- A horizontal shelf inside a rubber track. Four suspension springs push up against it, and the idler's yoke slides on it.
- Axes: x outward from the track's middle, y to the rear.
- Welded along its inner edge to an upright frame plate at x = −61.5, with gussets below at y = −400, −352, −262, −156, 216 and 322.
- Spring posts are held by M12 screws from above at x = 0, y = −318, −100, 160 and 378.
- Two yoke guides with 16 mm spigots are welded in at x = 0, y = −380 and −280. A jack lug stands on top at y = −196.
- The idler wheel, 176 mm across, comes back to y = −514, its axle 30 mm over the rail's top.
- Up to 6 kN at a spring in a hard bump.
- Mud and water; hands reach in for service.
- 200 a year.

A spring pushes 61.5 mm out from the weld. If a strip only 100 mm wide carried it alone, 6 kN would give 6,000 × 61.5 × 6 / (100 × 9.53²) = 244 MPa. S355 at 9.53 mm stands that, and the gussets relieve it further.

The rail is a flat laser blank, 829 mm long and 88 mm wide, which carries it 26.5 mm past the spring axes. Two stretches without springs, y = −66 to 126 and 228 to 310, are cut back to 25 mm wide with 25 mm corner radii. That takes off about 1.2 kg a rail.

The front end stops at y = −423, 8 mm short of the idler wheel when it is run fully back. Screw holes are 13.5 mm and guide holes 16.1 mm, so the guides locate themselves for welding. The whole outline is broken by 0.3 mm on both faces for the fitter's hands, and so are the four upright corners where the cut-backs open. A break on the long straight edges alone would leave those corners sharp from the laser, and the curved edges of the two cut-backs and of the outer end corners too, where hands also reach. It is done with a file or grinder before the rail is welded in.

The part in CadQuery (millimetres):

```python
"""Spring rail."""

import cadquery as cq

FRAME_T = 9.53
EDGE = 0.3  # break on the cut edges of pieces that are too large or too thin to tumble
CLEAR = {3: 3.4, 4: 4.5, 5: 5.5, 6: 6.6, 8: 9, 10: 11, 12: 13.5}
HULL_X = 270
BOSS_L = 24
TRACK_X = 365
WHEEL_Y = (-348, -70, 130, 408)
ARM = 100
SPRING_LEVER = 70
RAIL_Y = (-423, 406)
RAIL_W = 88
YOKE_GUIDE_Y = (-380, -280)
YOKE_GUIDE_SPIGOT = 16
RAIL_WAIST, RAIL_WAISTS_Y = 25, ((-66, 126), (228, 310))
TRAIL = (-1, 1, -1, 1)
PIVOT_Y = [y - way * ARM for y, way in zip(WHEEL_Y, TRAIL)]
SPRING_Y = [y + way * SPRING_LEVER for y, way in zip(PIVOT_Y, TRAIL)]
FRAME_X = HULL_X + BOSS_L
FRAME_FACE = FRAME_X + FRAME_T


def block(x0, x1, y0, y1, z0, z1):
    return cq.Workplane("XY", origin=(x0, y0, z0)).box(x1 - x0, y1 - y0, z1 - z0, centered=False)


rail = (
    block(FRAME_FACE - TRACK_X, FRAME_FACE - TRACK_X + RAIL_W, *RAIL_Y, -FRAME_T / 2, FRAME_T / 2)
    .edges("|Z and >X")
    .fillet(12)
)
for ends in RAIL_WAISTS_Y:
    waist = block(FRAME_FACE - TRACK_X + RAIL_WAIST, RAIL_W, *ends, -FRAME_T, FRAME_T)
    rail = rail.cut(waist.edges("|Z").fillet(25))

# the whole outline on both faces, and the upright corners where the cut-backs open
mouths = rail.edges("|Z and >X").filter(
    lambda e: RAIL_WAISTS_Y[0][0] - 1 < e.Center().y < RAIL_WAISTS_Y[-1][1] + 1
)
rail = rail.edges("not |Z").add(mouths).chamfer(EDGE)

rail = (
    rail.faces(">Z")
    .workplane(origin=(0, 0, 0))
    .pushPoints([(0, y) for y in SPRING_Y])
    .hole(CLEAR[12])
    .faces(">Z")
    .workplane(origin=(0, 0, 0))
    .pushPoints([(0, y) for y in YOKE_GUIDE_Y])
    .hole(YOKE_GUIDE_SPIGOT + 0.1)
)

result = rail
```
